The bending joint of a robot's wrist has its reducer on one side, and this part closes that side. Take the housing's face as z = 0.

- The reducer's flange, 168 mm across and 12 thick, lies on the face. It has eight 6.6 mm holes on a 154 circle over M6 threads in the housing.
- A cap 118 mm across stands on the flange up to z = 16 and must not be touched.
- The housing's round boss is 186 mm across; nothing should stand out past it.
- The same screws have to clamp flange and cover, and their heads must not catch on holders or hoses.
- Every gram counts here, at the end of a 2 m arm.
- Coolant and chips reach it. Yearly need: 1,000.

Apart from its holes and dimples this cover is round about one axis, so I turn it from 6061-T6 bar. That needs no pattern, and the alloy is light.

Inside, a flat ring bears on the reducer's flange at z = 12. A skirt goes down round the flange with 0.1 mm of play all round, which centres the cover, and stops 0.5 mm above the housing so that the screws clamp the flange and not the skirt. A recess 120 mm wide and 6 deep clears the cap by 2 mm above and 1 mm at the side.

The screw seats lie at z = 28, leaving 16 mm under the heads, and the rim rises to 42. So the heads sit 8 mm below it. The middle doesn't need that height. Dishing it 17 mm deep takes out about 0.6 kg and leaves a 7 mm floor. The outside is 184 mm across, within the boss, with its top edge sloped back. Two shallow dimples mark the dish. Tumbling and paint finish it.

The part in CadQuery (millimetres):

```python
"""Dished cover."""

import cadquery as cq

CLEARANCE = 6.6
HEAD_D = 10
BEND_FLANGE_D = 168
BOSS_R = 93
BEND_CASE_SCREW_GRIP = 28
DISH_H, DISH_R, DISH_DEEP, BEND_FLANGE_T = 42, 68, 17, 12
DISH_OUTSIDE = [(BOSS_R - 2, 0.5), (BOSS_R - 1, 1.5), (BOSS_R - 1, DISH_H - 16), (BOSS_R - 4, DISH_H - 5), (BOSS_R - 11, DISH_H)]
DISH_HOLLOW = [(DISH_R, DISH_H), (DISH_R - 9, DISH_H - DISH_DEEP)]
DISH_INSIDE = [(BEND_FLANGE_D / 2 + 0.6, 0.5), (BEND_FLANGE_D / 2 + 0.1, 1), (BEND_FLANGE_D / 2 + 0.1, BEND_FLANGE_T), (60, BEND_FLANGE_T), (60, BEND_FLANGE_T + 6)]

cover = (
    cq.Workplane("XZ")
    .polyline([*DISH_OUTSIDE, *DISH_HOLLOW, (0, DISH_HOLLOW[-1][1]), (0, DISH_INSIDE[-1][1]), *DISH_INSIDE[::-1]])
    .close()
    .revolve(360, (0, 0, 0), (0, 1, 0))
)

# Bend case screw seats and holes
cover = (
    cover.faces(">Z")
    .workplane(origin=(0, 0, 0))
    .polarArray(77, 22.5, 360, 8)
    .cboreHole(CLEARANCE, HEAD_D + 1, DISH_H - BEND_CASE_SCREW_GRIP)
)

# Dimples
cover = (
    cover.faces(">Z")
    .workplane(offset=-DISH_DEEP, origin=(0, 0, 0))
    .pushPoints([(-27, 11), (-36, -30)])
    .circle(14 / 2)
    .cutBlind(-2)
)

result = cover
```
